In a toy robot's head, a horizontal pinion drives an upright 3 mm steel shaft with a propeller on it. We need the gear between them, 300,000 a year. It must slip on the shaft when a child stops the propeller, at about 4 N mm; running takes 2 N mm.

Heights are from the pinion's axis, which crosses the shaft's. The pinion is acetal with 10 teeth, module 0.5, 20°, profile shift +0.35. Its teeth lie 4.4 to 7.4 mm from the shaft's axis. The reduction is 2.4:1, to 1,250 rpm.

A clip on the shaft, 6 mm across, has its upper face at 3.3 mm. A collar on the shaft has its underside at 9.9 mm. Between gear and collar sits a spring of 0.5 mm wire, 6.1 mm outside, which gives 4.1 N at 5.2 mm length. A larger wheel on the pinion's far end leaves 7.4 mm of radius. It runs in light grease.

The reduction asks for 24 teeth, at a pitch radius of 6 mm. As the axes cross at a right angle, they stand on the face of a disc. They are only 0.9 mm long, because a crown tooth keeps its proper shape only near the pitch radius. At slip each carries 4 / 6 = 0.7 N.

The gear is its own clutch. Its 3.12 mm bore is loose on the shaft, and the spring squeezes the gear onto the clip. With rubbing radii of about 2.3 and 2.8 mm and friction near 0.2, the torque is 4.1 × 0.2 × 5.1 = 4 N mm. The clip fits inside the ring of teeth.

The disc is 1.4 mm thick, which leaves the spring its 5.2 mm. A hub of 2.5 mm radius rises inside the spring to centre it and ends 1.4 mm below the collar. The long bore keeps the gear upright.

That gap lets the clip be fitted. The collar is part of the shaft, so gear and spring go on from below and the clip comes last, from the side. The teeth hang down to 2.25 mm, so the gear is lifted until its hub meets the collar: the teeth then stand at 3.65 mm, 0.35 mm above the clip. With a gap of 0.8 mm they would still hang 0.25 mm below the clip's upper face and bar its way. The lift squeezes the spring to 3.8 mm; its three active coils and two end coils are solid at 3 mm at most.

PA6, injection moulded, slides well on steel and runs quietly against an acetal pinion.

CAD program (build123d, mm):

```python
"""Propeller crown gear. y is its axis and points up, from the pinion's axis. Its hub centres the spring."""

import math
from build123d import *

PROP_SHAFT_D = 3
PROP_SPRING = (0.5, 6.1, 3, 8.6, 5.2)  # wire, outside, active coils, free and fitted length: 4.1 N
MODULE = 0.5
PRESSURE_ANGLE = 20
SHIFT = 0.35
BACKLASH = 0.1
PINION_TEETH = 10
IDLER_TEETH = 40
PROP_CROWN_TEETH = 24
SLIP = 0.12
MOTOR_Z = 138
IDLER_Z = MOTOR_Z + MODULE * (PINION_TEETH + IDLER_TEETH) / 2
PROP_CROWN_Z, PROP_CROWN_T, PROP_CROWN_TOP = IDLER_Z + MODULE * (PINION_TEETH / 2 + SHIFT + 1.25), 1.4, 159  # the root of its teeth, its disc, its hub (1.4 below the shaft's collar, so that the lifted teeth clear the clip)


def turned(profile, at=(0, 0)):
    """A profile of (radius, y) revolved about y at (x, z)."""
    section = Face(Wire.make_polygon([(r, y, 0) for r, y in profile]))
    return Pos(at[0], 0, at[1]) * Solid.revolve(section, 360, Axis.Y).rotate(Axis.Y, 37)


def involute(angle):
    return math.tan(angle) - angle


def half_tooth(radius, teeth, module, shift):
    """Half the angle that a tooth takes at a radius."""
    alpha, pitch = math.radians(PRESSURE_ANGLE), module * teeth / 2
    thick = module * (math.pi / 2 + 2 * shift * math.tan(alpha) - BACKLASH)
    return thick / (2 * pitch) + involute(alpha) - involute(math.acos(min(1, pitch * math.cos(alpha) / radius)))


def crown_teeth(teeth, pinion, shift, radii, axis_y, face_y):
    """The teeth of a crown wheel for a pinion whose axis lies at axis_y; they stand back from face_y, with a gap at the bottom."""
    pitch, small, sections = MODULE * teeth / 2, MODULE * pinion / 2, []
    tip, root = small + MODULE * (shift - 0.85), face_y - axis_y + 0.2
    for r in radii:
        rolling, angle = small * r / pitch, math.acos(pitch * math.cos(math.radians(PRESSURE_ANGLE)) / r)
        half = rolling * (math.pi / pinion - half_tooth(rolling, pinion, MODULE, shift)) - MODULE * BACKLASH * 1.5
        side = [(min(half + (d - rolling) * math.tan(angle), 0.42 * math.pi * 2 * r / teeth), axis_y + d) for d in (tip, root)]
        sections.append(Wire.make_polygon([(x, y, -r) for x, y in side + [(-x, y) for x, y in side[::-1]]]))
    tooth = Solid.make_loft(sections, ruled=True)
    return [tooth.rotate(Axis.Y, 360 * (k + 0.5) / teeth) for k in range(teeth)]


def bore(d, y0, y1, lead=0.25):
    """A through hole on the y axis with a lead-in at each end."""
    r = d / 2
    return turned([(0, y0 - 0.1), (r + lead + 0.1, y0 - 0.1), (r, y0 + lead), (r, y1 - lead), (r + lead + 0.1, y1 + 0.1), (0, y1 + 0.1)])


pitch, face, top = MODULE * PROP_CROWN_TEETH / 2, PROP_CROWN_Z - IDLER_Z, PROP_CROWN_TOP - IDLER_Z
back, hub = face + PROP_CROWN_T, PROP_SPRING[1] / 2 - PROP_SPRING[0] - 0.05
with BuildPart() as gear:
    add(turned([(0, face), (pitch + 0.9, face), (pitch + 0.9, back), (hub, back), (hub - 0.05, top), (0, top)]))
    add(crown_teeth(PROP_CROWN_TEETH, PINION_TEETH, SHIFT, (pitch - 0.15, pitch + 0.75), 0, face))
    add(bore(PROP_SHAFT_D + SLIP, face, top, 0.15), mode=Mode.SUBTRACT)

result = gear.part
```
